Floor and front wall of the electrical box on a remote-controlled mower, 1,000 a year. Datum: the wall's front face, the floor's underside, the machine's middle (right is plus). Sizes in mm.

- Side plates: 584 apart.
- Lift-off cover: inner faces 275 up and 171 back. Foam 10 wide and 3 thick, squeezed to 2, seals its front edge.
- Two batteries, 13.2 kg together, held by M6 bolts 62 back at ±190.
- Grommets for 32 mm holes in the wall: 239 up at ±270, 102 up at ±215. Aerial, 6.35 mm thread: 211 up at +60.
- M4 fixings, floor: 125 back at ±136 and ±272; 47 back at ±211 and ±273; 97 and 153 back at +95.
- M4 fixings, wall: 179 up at -278, -198, +200, +276.
- Circuit board, M3: 92 and 158 back at -110 and +50.
- Splashes get in and must drain; the batteries need venting.

Floor and wall are one sheet, so the corner where water would collect is a bend and not a seam. I use 2 mm DC01, laser-cut and folded. It bends easily and is soft enough for clinched studs and standoffs, which leave no loose nuts under the floor. Their holes are laser-cut with the outline.

The wall ends 273 mm up in a lip 16 mm deep. The lip stiffens the long edge, carries the foam strip and leaves the 2 mm that squeezes it. The floor is 170 mm deep and stops 1 mm short of the cover.

Seven slots of 36 x 5 mm, two near the wall and five along the rear edge, drain the floor and vent the batteries. A notch at each rear corner, 54 mm long and 4 mm wide, drains the corner and leaves the side plate free to spring there.

The rear slots stand at 0, +120, ±240 and -140. At -120, the last one would cut 0.6 mm into the hole for the circuit board's standoff 158 back at -110, and that standoff couldn't be clinched. At -140 it leaves 10 mm of sheet between the two.

CAD program (CadQuery, mm):

```python
"""Box tray. Front wall and floor of the rear box.

x points back, y to the right and z up. The wall's front face is at x = 279, the floor's underside at z = 283, the machine's middle at y = 0.
"""

import cadquery as cq

LEFT, RIGHT = SIDES = (-1, 1)
COVER = 2
PLATE = 3
CLEAR = {4: 4.5, 6: 6.6, 8: 9, 10: 11}  # clearance holes, ISO 273
HALF = 295  # to the outside of a side plate
INSIDE = HALF - PLATE
TAIL_X = 452
TOP = 560
BOX_BOTTOM = 283
BOX_X = 278
WALL_X = BOX_X + 1 + COVER
BAR_X = 341
BAR_BOLT_Y = 190
DRAINS, CORNER_DRAIN = [*[(293, side * 250) for side in SIDES], *[(441, y) for y in (-240, -140, 0, 120, 240)]], (54, 4)  # the slot at -140 clears a standoff of the circuit board
SEAL_GAP = 2
SHELF_X, DRIVER_Y, DRIVER_EAR = 404, 204, 68
BOARD_Y = -30
STANDOFF_D = 4.2
BOARD_HOLES = [(i * 33, j * 80) for i in SIDES for j in SIDES]
RECEIVER_Y, RECEIVER_EAR = 95, 28
AERIAL = (60, 494)
AERIAL_HOLE = 6.5
SWITCHGEAR_X, SWITCHGEAR_Y, SWITCHGEAR_EAR = 326, 242, 31
WALL_GEAR_Y, WALL_GEAR_Z, REGULATOR_EAR, BREAKER_RAIL_EAR = 238, 462, 38, 40
GROMMET_HOLE = 32
HARNESS_Y, HARNESS_Z, MOTOR_LEAD_Y, MOTOR_LEAD_Z = 270, 522, 215, 385
GROMMETS = [(side * y, z) for y, z in ((HARNESS_Y, HARNESS_Z), (MOTOR_LEAD_Y, MOTOR_LEAD_Z)) for side in SIDES]
FLOOR_STUDS = [*[(SHELF_X, side * DRIVER_Y + k * DRIVER_EAR) for side in SIDES for k in SIDES],
                *[(SHELF_X + k * RECEIVER_EAR, RECEIVER_Y) for k in SIDES],
                *[(SWITCHGEAR_X, side * SWITCHGEAR_Y + k * SWITCHGEAR_EAR) for side in SIDES for k in SIDES]]
WALL_STUDS = [(side * WALL_GEAR_Y + k * ear, WALL_GEAR_Z) for side, ear in ((LEFT, BREAKER_RAIL_EAR), (RIGHT, REGULATOR_EAR)) for k in SIDES]


front, top = WALL_X - COVER, TOP - COVER - SEAL_GAP
back = TAIL_X - COVER - 1
bend = 2 * COVER  # outside radius

tray = (
    cq.Workplane("XZ")
    .moveTo(back, BOX_BOTTOM)
    .lineTo(front + bend, BOX_BOTTOM)
    .tangentArcPoint((-bend, bend))
    .lineTo(front, top - bend)
    .tangentArcPoint((bend, bend))
    .lineTo(front + 16, top)
    .lineTo(front + 16, top - COVER)
    .lineTo(front + bend, top - COVER)
    .tangentArcPoint((COVER - bend, COVER - bend))
    .lineTo(front + COVER, BOX_BOTTOM + bend)
    .tangentArcPoint((bend - COVER, COVER - bend))
    .lineTo(back, BOX_BOTTOM + COVER)
    .close()
    .extrude(INSIDE, both=True)
)

wall_holes = (
    cq.Workplane("YZ", origin=(front, 0, 0))
    .pushPoints(GROMMETS).circle(GROMMET_HOLE / 2)
    .pushPoints(WALL_STUDS).circle(4 / 2)
    .pushPoints([AERIAL]).circle(AERIAL_HOLE / 2)
    .extrude(COVER)
)

floor_holes = (
    cq.Workplane("XY", origin=(0, 0, BOX_BOTTOM))
    .pushPoints(FLOOR_STUDS).circle(4 / 2)
    .pushPoints([(BAR_X, side * BAR_BOLT_Y) for side in SIDES]).circle(CLEAR[6] / 2)
    .pushPoints([(SHELF_X + x, BOARD_Y + y) for x, y in BOARD_HOLES]).circle(STANDOFF_D / 2)  # for M3 clinch standoffs
    .pushPoints(DRAINS).slot2D(36, 5, 90)  # they also vent the batteries
    .extrude(COVER)
)

# corner drains, which also leave the side plates free to spring
corner_drains = (
    cq.Workplane("XY", origin=(0, 0, BOX_BOTTOM))
    .pushPoints([(back, side * INSIDE) for side in SIDES])
    .rect(2 * CORNER_DRAIN[0], 2 * CORNER_DRAIN[1])
    .extrude(COVER)
    .edges("|Z")
    .fillet(2)
)

result = tray.cut(wall_holes).cut(floor_holes).cut(corner_drains)
```
